- Top plate of a round classroom robot, on which learners mount boards and sensors of unknown hole patterns with M3 screws.
- Datum: its centre, x rearward, y sideways.
- Rests on two flanges, y ±39 to ±51, x -32 to 48. M3 screws at y ±44.5: two at x 37, one at x -11.5 (left, -y) and one at x -14.5 (right).
- Tyres turn 7 mm below it, 160 mm over their outer faces, axle at x 8.
- Standard servo, lengthwise, centred at x -37.4, y 0: case 40.4 x 20, ear holes 48 to 49.5 x 10 apart, M3.
- Supply jack at x -39, y 33: M8 thread 4 mm long, which also takes a 0.5 mm washer and a 2 mm nut. Toggle switch at x -39, y 49.5: M6.
- Carries 0.4 kg. Indoors, handled by children.
- Nothing further than 105 mm from the axle's middle.
- 4,000 a year.

The jack settles the thickness: 4 mm of thread less washer and nut leaves 1.5 mm. In 5052-H32 that is also strong enough. The weakest path is the 3.1 mm neck between the nick behind the servo window and the first cross slot. With the whole 4 N on it, in the middle of the slot's 50 mm span, it sees about 43 MPa, and the sheet yields at about 160.

A flat laser-cut disc needs no tool, and slots cost only cutting time. So there are seven slots across, three lengthwise on each side besides the screw slots, and twelve round the rim, all 3.4 mm wide for M3. The disc is 166 mm across and covers the tyres on the axle line.

The servo window is 41 x 20.5 mm, which leaves play after powder coating. Holes of 4.5 mm at 48.5 x 10 let M3 screws reach either ear spacing. Deburring and the coating take care of the edges.

The part in CadQuery (millimetres):

```python
"""Deck."""

import math

import cadquery as cq

SHEET = 1.5
M3_HOLE = 3.4
DECK_D = 166
RIM_SLOT_R, RIM_SLOT_ARC, RIM_SLOTS = 75, 22, 12
CROSS_SLOT_L, CROSS_SLOT_X, CROSS_SLOT_PITCH, CROSS_SLOTS = 50, 26.8, 10.8, 7
LONG_SLOT_X, LONG_SLOTS = -5, [(34.5, 57.5), (55.8, 37.5), (66.6, 8)]  # y, and x of the rear end
DECK_SCREW_Y, DECK_SCREW_REAR, DECK_SCREW_LEFT, DECK_SCREW_RIGHT = 44.5, 37, -11.5, -14.5
SERVO_X, SERVO_WINDOW, SERVO_HOLES, SERVO_HOLE = -37.4, (41, 20.5), (48.5, 10), 4.5  # standard hobby servo: case 40.4 x 20, ear holes 48 to 49.5 x 10
SERVO_NICKS, SERVO_SLOT, SERVO_SLOT_Y = (54, 1.6), (46, 6), 19.7
PANEL_X, JACK_Y, SWITCH_Y = -39, 33, 49.5
JACK_THREAD = 8
SWITCH_THREAD = 6
PANEL_PLAY = 0.4


def arc_slot(radius, size, width):
    half, r = math.radians(size / 2), width / 2
    c, s = math.cos(half), math.sin(half)
    inner, outer = radius - r, radius + r
    return (
        cq.Workplane("XY")
        .moveTo(outer * c, -outer * s)
        .threePointArc((outer, 0), (outer * c, outer * s))
        .threePointArc((radius * c - r * s, radius * s + r * c), (inner * c, inner * s))
        .threePointArc((inner, 0), (inner * c, -inner * s))
        .threePointArc((radius * c - r * s, -radius * s - r * c), (outer * c, -outer * s))
        .close()
        .extrude(SHEET)
    )


deck = cq.Workplane("XY").circle(DECK_D / 2).extrude(SHEET)

rim_slot = arc_slot(RIM_SLOT_R, RIM_SLOT_ARC, M3_HOLE)
for i in range(RIM_SLOTS):
    deck = deck.cut(rim_slot.rotate((0, 0, 0), (0, 0, 1), i * 360 / RIM_SLOTS))

cross_slots = [(CROSS_SLOT_X + (i - (CROSS_SLOTS - 1) / 2) * CROSS_SLOT_PITCH, 0) for i in range(CROSS_SLOTS)]
deck = deck.pushPoints(cross_slots).slot2D(CROSS_SLOT_L, M3_HOLE, 90).cutBlind(SHEET)

slots = [(LONG_SLOT_X, rear, side * y) for y, rear in LONG_SLOTS for side in (1, -1)]
slots += [(DECK_SCREW_LEFT, DECK_SCREW_REAR, -DECK_SCREW_Y), (DECK_SCREW_RIGHT, DECK_SCREW_REAR, DECK_SCREW_Y)]
for front, rear, y in slots:
    deck = deck.pushPoints([((front + rear) / 2, y)]).slot2D(rear - front + M3_HOLE, M3_HOLE).cutBlind(SHEET)

servo_window = (
    cq.Workplane("XY")
    .box(*SERVO_WINDOW, SHEET, centered=(True, True, False))
    .edges("|Z")
    .fillet(SHEET / 2)
    .translate((SERVO_X, 0, 0))
)
servo_holes = [(SERVO_X + i * SERVO_HOLES[0] / 2, j * SERVO_HOLES[1] / 2) for i in (-1, 1) for j in (-1, 1)]
deck = (
    deck.cut(servo_window)
    .pushPoints([(SERVO_X, 0)])
    .slot2D(*SERVO_NICKS)
    .cutBlind(SHEET)
    .pushPoints(servo_holes)
    .circle(SERVO_HOLE / 2)
    .cutBlind(SHEET)
    .pushPoints([(SERVO_X, -SERVO_SLOT_Y), (SERVO_X, SERVO_SLOT_Y)])
    .slot2D(*SERVO_SLOT)
    .cutBlind(SHEET)
)

for y, thread in ((JACK_Y, JACK_THREAD), (SWITCH_Y, SWITCH_THREAD)):
    deck = deck.pushPoints([(PANEL_X, y)]).circle((thread + PANEL_PLAY) / 2).cutBlind(SHEET)

result = deck
```
